We need the wiping pad of a floor robot. It is pulled off by hand, machine washed and put back.

Datum: the robot's centre, y to the rear. It hangs under a flat plate 3.5 mm above the floor. The plate's edge is an arc of 144 radius. In front the plate ends on a line from x = -45 to 45 at y = 41, which then slants outward toward (±150, 117); a ramp rises ahead of it.

Two strips of hook tape, 110 × 20, lie flush in the plate at y = 83 and 112. Water comes through three 2 mm holes at y = 68, x = -58, 0 and 58. A small wheel on the centre line, 16 wide over its cheeks, begins at y = 136.5 and must turn freely.

With a full tank the robot's rear leans on the pad with about 2 N. 50,000 a year, one per robot.

The pad is its own fastener: needled polyester felt has a nap that holds on the hook tape, so it needs no loops or pockets, and it can be washed. A flat shape in sheet felt is cut in one stroke of a steel-rule die.

Its thickness is 3.5 mm, the gap under the plate, so it touches the floor over its whole area and soaks up water from all three holes.

The front follows the plate's edge and stops at the foot of the ramp, so that the ramp stays bare. The ramp begins level with the felt's top, 3.5 mm above the floor: only a higher carpet edge can meet it first, and a lower one meets the felt's front face. The first 32 mm of felt lie ahead of the hook tape and could fold back there, which is still to be tried on a thin rug. The rear arc has a radius of 136 and leaves 8 mm of the plate bare for fingers. The pad is about 212 mm wide and wipes with some 140 cm².

At the rear a notch 21 wide ends at y = 134. It keeps 2.5 mm between felt and wheel; the arc alone would leave half a millimetre.

CAD program (OpenSCAD, mm):

```openscad
// Mop cloth.

$fn = 360;

TAIL_Y = 141;
MOP_R = 144;
MOP_Z = 3.5;

module plate(w, h, at = [0, 0], r = 0) {
    translate(at)
        offset(r) offset(delta = -r)
            square([w, h], center = true);
}

module mop_front() {
    polygon([[-45, 41], [45, 41], [150, 117], [150, 160], [-150, 160], [-150, 117]]);
}

module mop_outline(radius) {
    difference() {
        intersection() {
            circle(radius);
            mop_front();
        }
        plate(21, 20, [0, TAIL_Y + 3], 2);
    }
}

linear_extrude(MOP_Z)
    mop_outline(MOP_R - 8);
```
